When a warehouse robot docks, a sprung finger presses on this part and feeds up to 15 A at 48 V to a cable behind. It sits in an insulating block 13 mm thick. From the block's front face, a pocket of 28.2 × 16.2 mm with 3.6 mm corners goes 3 mm deep, and a 10.2 mm hole runs on from its middle to the back. The cable ends in an M5 ring terminal, with a 15 mm brass washer between it and the block and a lock washer under the screw's head. The part may stand up to 10 mm out of the block. The current must not depend on clamping the insulator. Each robot has a pair, so 500 are needed a year.

Current has to pass from the finger to the terminal through metal that stays tight. I mill pad and boss from one piece of copper, so there is no joint between them, and plate it with 8 µm of nickel against tarnish.

The pad is 28 × 16 × 10 mm and stands 7 mm out of its pocket. Its front edge has a 1 mm chamfer, so that the finger slides on. The rectangular pocket keeps it from turning when the screw is tightened.

The boss is 10 mm thick and 10.1 mm long. It ends 0.1 mm proud of the block's back, so the screw clamps washer and terminal onto copper only; the contact keeps 0.1 mm of play in the block. Round the M5 thread the boss has 59 mm² of copper, which carries 15 A at 0.25 A/mm². The thread is 11 mm deep and ends blind, so the front stays closed.

The model, in FreeCAD:

```python
"""Charging contact."""

import math
import FreeCAD as App
import Part
from FreeCAD import Vector

CONTACT = (28, 16, 10)
CONTACT_BLOCK = (100, 24, 13)
CONTACT_POCKET = 3
CONTACT_BOSS_D, CONTACT_PROUD, CONTACT_THREAD = 10, 0.1, 11  # the boss stands proud of the block's back, so that only metal is clamped
CONTACT_BOSS_L = CONTACT_BLOCK[2] - CONTACT_POCKET + CONTACT_PROUD
PITCH = {3: 0.5, 4: 0.7, 5: 0.8, 6: 1, 8: 1.25, 10: 1.5}
TAP_DRILL = {3: 2.5, 4: 3.3, 5: 4.2, 6: 5, 8: 6.8, 10: 8.5}
DOWN = Vector(0, 0, -1)
UP = Vector(0, 0, 1)


def holes(piece, spots, direction, d, depth):
    """Round holes that go into a face of the piece in hand."""
    return piece.cut([Part.makeCylinder(d / 2, depth, spot, direction) for spot in spots])


def blind_holes(piece, spots, direction, d, depth):
    """Holes that end in the drill's point."""
    piece = holes(piece, spots, direction, d, depth)
    point = d / 2 / math.tan(math.radians(59))
    return piece.cut([Part.makeCone(d / 2, 0, point, spot + direction * depth, direction) for spot in spots])


def blind_threads(piece, spots, direction, size, depth):
    """Tapped holes, drilled three pitches deeper than their thread."""
    piece = holes(piece, spots, direction, size, depth)
    return blind_holes(piece, spots, direction, TAP_DRILL[size], depth + 3 * PITCH[size])


def make_charging_contact():
    """Its boss reaches through the block to the cable's lug. z = 0 lies on the pocket's floor, 3 mm behind the block's front face; +z points out of the block."""
    length, width, height = CONTACT
    contact = Part.makeBox(length, width, height, Vector(-length / 2, -width / 2, 0))
    contact = contact.makeFillet(3.5, [e for e in contact.Edges if abs(e.CenterOfMass.z - height / 2) < 0.01])
    contact = contact.makeChamfer(1, [e for e in contact.Edges if abs(e.CenterOfMass.z - height) < 0.01])
    boss = Part.makeCylinder(CONTACT_BOSS_D / 2, CONTACT_BOSS_L, Vector(0, 0, 0), DOWN)
    contact = contact.fuse(boss).removeSplitter()
    return blind_threads(contact, [Vector(0, 0, -CONTACT_BOSS_L)], UP, 5, CONTACT_THREAD)


result = make_charging_contact()
Part.show(result)
```
